A driven lever swings about a hip joint and ends its travel against the metal housing at both ends. We want it to land softly first. One pad should serve both ends, on both hips: 4,000 a year.

The housing has a pocket in each stop face: 7 mm along the face, 3 mm deep, 6 mm high, with 1.2 mm corners. Its side toward the wearer is open too, onto free room under a cover. Measured along the lever from the joint's axis, the pocket's middle lies at 17 mm on the rear stop and at 28 mm on the front one. The lever's flank is flat and 5.6 mm high. It should touch the pad about 4° before metal at the rear and about 2.3° before metal at the front. The drive can push with 18 N m, 30 at peak; the metal faces are there to take that. Grease and some damp reach the place.

The pad only has to soften the landing, so I size it by travel, not by force. At the pockets' middles the wanted angles open a gap of 17 × tan 4° = 1.2 mm and 28 × tan 2.3° = 1.1 mm, and a little less at the edge nearer the axis, which the lever meets first. A pad that stands 1 mm proud suits both ends.

With the pocket's 3 mm that makes it 4 mm deep, 7 mm long and 6 mm high, with 1.2 mm corners to match the pocket. When the lever reaches metal, the rubber is squeezed by a quarter, which it survives many times.

I take solid nitrile rubber, which stands grease and damp. At 80 Shore A it would resist with something like 100 N at that squeeze if it could bulge all round. In the pocket it can bulge only through the open side, which makes that about 300 N: 5 N m at the rear stop and 8 N m at the front one. It slows the lever but can't hold 18 N m, and the housing does the rest. The outline is cut by water jet from 6 mm sheet, because a die would leave hollow sides on so narrow a piece, and the lever lands on one of them. The pad is bonded into its pocket.

The model, in build123d:

```python
"""Stop pad. Rubber, in a pocket: the lever squeezes it by a quarter before it meets the housing.

The origin is the middle of the pad's lower end, not the joint's axis: x runs along the stop face, y through the pad's depth, z up its height.
"""

import math
from build123d import *

def sin(degrees):
    return math.sin(math.radians(degrees))


def tan(degrees):
    return math.tan(math.radians(degrees))


STOP_PAD = (7, 4, 6)


def outline(corners):
    """A face from corners (x, y[, radius])."""
    runs = []
    for before, here, after in zip([corners[-1], *corners], corners, [*corners[1:], corners[0]]):
        p = Vector(here[:2])
        a, b = (Vector(before[:2]) - p).normalized(), (Vector(after[:2]) - p).normalized()
        radius, half = here[2] if len(here) > 2 else 0, a.get_angle(b) / 2
        runs.append((p + a * (radius / tan(half)), p + (a + b).normalized() * (radius / sin(half) - radius), p + b * (radius / tan(half))) if radius else (p,))
    edges = []
    for run, following in zip(runs, [*runs[1:], runs[0]]):
        edges += [Edge.make_three_point_arc(*run)] if len(run) > 1 else []
        edges += [Edge.make_line(run[-1], following[0])] if (run[-1] - following[0]).length > 1e-6 else []
    face = Face(Wire(edges))
    return face if face.normal_at().Z > 0 else -face


def rectangle(x0, y0, x1, y1, radius=0):
    return [(x, y, radius) if radius else (x, y) for x, y in ((x0, y0), (x1, y0), (x1, y1), (x0, y1))]


STOP_PAD_SHAPE = rectangle(-STOP_PAD[0] / 2, -STOP_PAD[1] / 2, STOP_PAD[0] / 2, STOP_PAD[1] / 2, 1.2)


def board(corners, thickness, *holes):
    """Holes: pairs of a diameter and its places."""
    with BuildPart() as part:
        with BuildSketch():
            add(outline(corners))
            for size, places in holes:
                with Locations(*places):
                    Circle(size / 2, mode=Mode.SUBTRACT)
        extrude(amount=thickness)
    return part.part


result = board(STOP_PAD_SHAPE, STOP_PAD[2])
```
